A spotlight's two power boards sit behind its fan, in the air stream. They need a carrier; 3,000 a year.

Datum: the rear face of the fan's mounting plate, on the beam axis. x is across, y up, z to the rear, along the air stream.
- Two M4 studs on the plate, at x ±67, y 21, hold the carrier.
- Fan screw heads, 9 mm across and 4 high, lie on the plate at x ±41, y ±41.
- Power supply: 101.6 × 50.8 mm and 29 high, with M3 fixings 95.2 × 44.4 apart. It needs 6 mm of air behind its board.
- Driver board: 90 × 44 mm, with M3 fixings 82 × 36 apart. It sheds 5 W through a 3 mm thermal pad, which needs a cool metal face.
- The boards must lie edge-on to the air.
- The housing leaves 70 mm of depth, but narrows to the rear: at y 42 it leaves about x ±60.5 at z 64 and ±58.7 at z 70. The safety eye's bolt, 8 mm thick, reaches in to z 63 at x 0, y 15, and its nut, 15 mm across, to z 64.8.
- Together the boards weigh about 0.25 kg. All metal must be earthed through the plate.

Both boards share one plate, one on each face, so the air passes along both and a single part carries them. The plate is the top of a channel, 116 mm wide and 58 deep. The supply hangs inside between the channel's 32 mm sides, and the driver lies on top with its thermal pad pressed to the metal.

Aluminium 5052-H32, 2 mm thick, spreads the driver's 5 W into the air stream. It stays bare, because paint would hinder the heat, the earth path and the pressed-in standoffs. These sit in eight 4.2 mm holes, 8 mm tall for the supply and 5 for the driver. Measured from the far face of the 2 mm sheet, that leaves 6 mm of air and 3 mm for the pad.

The channel starts 6 mm behind the mounting plate and so passes 2 mm over the fan's screw heads. Two feet, 22 mm wide, fold outward from its sides to the studs. The blank is laser-cut and bent on the brake: feet first, then sides.

CAD program (CadQuery, mm):

```python
"""Board tray."""

import cadquery as cq


def corners(x, y):
    return [(i * x, j * y) for i, j in ((1, 1), (-1, 1), (-1, -1), (1, -1))]


CLEAR = {3: 3.4, 4: 4.5, 5: 5.5, 8: 8.5}  # clearance holes
TRAY_W, TRAY_L, TRAY_T, TRAY_R, TRAY_Y, TRAY_SIDE, TRAY_Z = 116, 58, 2, 2, 42, 32, 35  # holds both power boards along the air stream
FOOT_X, FOOT_W = 74, 22
TRAY_STUDS = [(x, TRAY_Y - TRAY_SIDE + FOOT_W / 2) for x in (67, -67)]
TRAY_UNDER = cq.Workplane("XZ", origin=(0, TRAY_Y, TRAY_Z))  # on its top face, z down
STANDOFF_D = 4.2
SUPPLY_HOLES = (47.6, 22.2)
DRIVER_HOLES = (41, 18)

x, low = TRAY_W / 2, TRAY_Y - TRAY_SIDE

# channel
inside = (
    cq.Workplane("XY", origin=(0, low, TRAY_Z - TRAY_L / 2))
    .box(TRAY_W - 2 * TRAY_T, TRAY_SIDE - TRAY_T, TRAY_L, centered=(True, False, False))
    .edges("|Z and >Y")
    .fillet(TRAY_R)
)
tray = (
    cq.Workplane("XY", origin=(0, low, TRAY_Z - TRAY_L / 2))
    .box(TRAY_W, TRAY_SIDE, TRAY_L, centered=(True, False, False))
    .edges("|Z and >Y")
    .fillet(TRAY_R + TRAY_T)
    .cut(inside)
)

# feet
above = (
    cq.Workplane("XY", origin=(x, low, TRAY_T))
    .box(FOOT_X - x, FOOT_W, TRAY_Z - TRAY_T, centered=False)
    .edges("|Y and <X and <Z")
    .fillet(TRAY_R)
)
foot = (
    cq.Workplane("XY", origin=(x - TRAY_T, low, 0))
    .box(FOOT_X - x + TRAY_T, FOOT_W, TRAY_Z, centered=False)
    .edges("|Y and <X and <Z")
    .fillet(TRAY_R + TRAY_T)
    .cut(above)
)
tray = tray.union(foot).union(foot.mirror("YZ"))

# holes
studs = cq.Workplane("XY").pushPoints(TRAY_STUDS).circle(CLEAR[4] / 2).extrude(TRAY_T)
standoffs = (
    TRAY_UNDER.pushPoints(corners(*SUPPLY_HOLES) + corners(*DRIVER_HOLES))
    .circle(STANDOFF_D / 2)
    .extrude(TRAY_T)
)

result = tray.cut(studs).cut(standoffs)
```
